This is the backbone of one rubber track unit; it carries the wheels' axles and the customer's frame. Measure from its rear end and its underside.

- Four axles lie across it with their centres level with the underside, at 96, 426, 756 and 1,086 mm. Each is 35 mm thick in its middle, with shoulders 50.6 mm apart.
- A 20 mm bracket closes the rear end.
- On top stand a hollow carrier post at 498 mm and the tensioner from 793 to 1,023 mm.
- The customer's frame brings its load onto the top at 333 mm.
- The front idler, 190 mm across, comes back until its axis is at 1,162 mm, 131 mm up. It must not touch.
- A 5 mm plate closes the front end.
- Worst load: 6.5 kN upward, 202 mm behind the rear end.
- Mud and water; keep it light. 400 a year.

The axles' shoulders leave room for a width of 50 mm, so the strength must come from height. I take S355 box tube, 100 x 50 x 6, sawn to length. A solid bar would weigh three times as much.

Four round saddles of 35 mm are milled across the underside, so each axle lies half sunk and can be welded along both sides. The saddles are the weak sections: 6.5 kN × 298 mm gives about 115 MPa at the first, even if the welded axle carries nothing. At the customer's frame the moment is greater, 6.5 kN × 535 mm, but the whole tube takes it at about 92 MPa. The second saddle, 93 mm further on, is the worst: if the frame only rests on the beam, most of that moment runs on to it, and all of it would give about 206 MPa. S355 yields at 355 MPa.

The last saddle needs the underside to run on to about 1,110 mm. A square end there would strike the retracted idler, so the front is sawn at 25 degrees and the top ends at 1,063 mm. With its closing plate it clears the idler by almost 3 mm.

An 8 mm hole at 498 mm goes through top and bottom. It vents the post and the beam during welding, and later drains the post and the bay beneath it. It cannot drain the other bays: the axles stand 11.5 mm above the tube's floor and dam them, and about 0.3 litres would stay in the beam. So each of these bays has its own 8 mm hole, through the underside only, at 48, 140 and 921 mm. Even the moment at the customer's frame would give only about 101 MPa at such a hole, less than the first saddle bears. What then stays ahead of the last axle is under 3 cm³.

CAD program (CadQuery, mm):

```python
"""Beam. X runs forward from its rear end; Z = 0 is its mid-height, 50 above the underside.

ROLLER_X0, CARRIER_X, BEAM_X and BEAM_TOP_END count from the sprocket's axis, 202 behind the rear end.
"""

import math
import cadquery as cq

ROLLER_X0, ROLLER_STEP, ROLLERS = 298, 330, 4
ROLLER_XS = [ROLLER_X0 + k * ROLLER_STEP for k in range(ROLLERS)]
CARRIER_X = 700
BEAM_W, BEAM_H, BEAM_WALL, BEAM_R = 50, 100, 6, 8
BEAM_X, BEAM_TOP_END, BEAM_MITRE = 202, 1265, 25
BEAM_L = BEAM_TOP_END - BEAM_X + BEAM_H / 2 * math.tan(math.radians(BEAM_MITRE))  # along its middle
VENT_D = 8  # vents post and beam for welding, and drains the post and the bay beneath it
BEAM_DRAINS = [48, 140, 921]  # from the rear end; as wide as the vent, one for each other bay that the axles dam
WAIST_D = 35


def tan(degrees):
    return math.tan(math.radians(degrees))


def rounded_bar(w, h, r, length):
    section = cq.Sketch().rect(w, h).vertices().fillet(r)
    return cq.Workplane("YZ").placeSketch(section).extrude(length)


def tube(w, h, wall, r, length):
    bore = rounded_bar(w - 2 * wall, h - 2 * wall, r - wall, length)
    return rounded_bar(w, h, r, length).cut(bore)


mitre = (
    cq.Workplane("XZ")
    .polyline([
        (BEAM_L - BEAM_H * tan(BEAM_MITRE), BEAM_H),
        (BEAM_L + BEAM_H * tan(BEAM_MITRE), -BEAM_H),
        (BEAM_L + 2 * BEAM_H, -BEAM_H),
        (BEAM_L + 2 * BEAM_H, BEAM_H),
    ])
    .close()
    .extrude(BEAM_W, both=True)
)

# axle saddles
saddles = (
    cq.Workplane("XZ")
    .pushPoints([(x - BEAM_X, -BEAM_H / 2) for x in ROLLER_XS])
    .circle(WAIST_D / 2)
    .extrude(BEAM_W, both=True)
)

vent = (
    cq.Workplane("XY")
    .center(CARRIER_X - BEAM_X, 0)
    .circle(VENT_D / 2)
    .extrude(BEAM_H, both=True)
)

# through the underside only
drains = (
    cq.Workplane("XY")
    .pushPoints([(x, 0) for x in BEAM_DRAINS])
    .circle(VENT_D / 2)
    .extrude(-BEAM_H)
)

beam = (
    tube(BEAM_W, BEAM_H, BEAM_WALL, BEAM_R, BEAM_L + BEAM_H)
    .cut(mitre)
    .cut(saddles)
    .cut(vent)
    .cut(drains)
)

result = beam
```
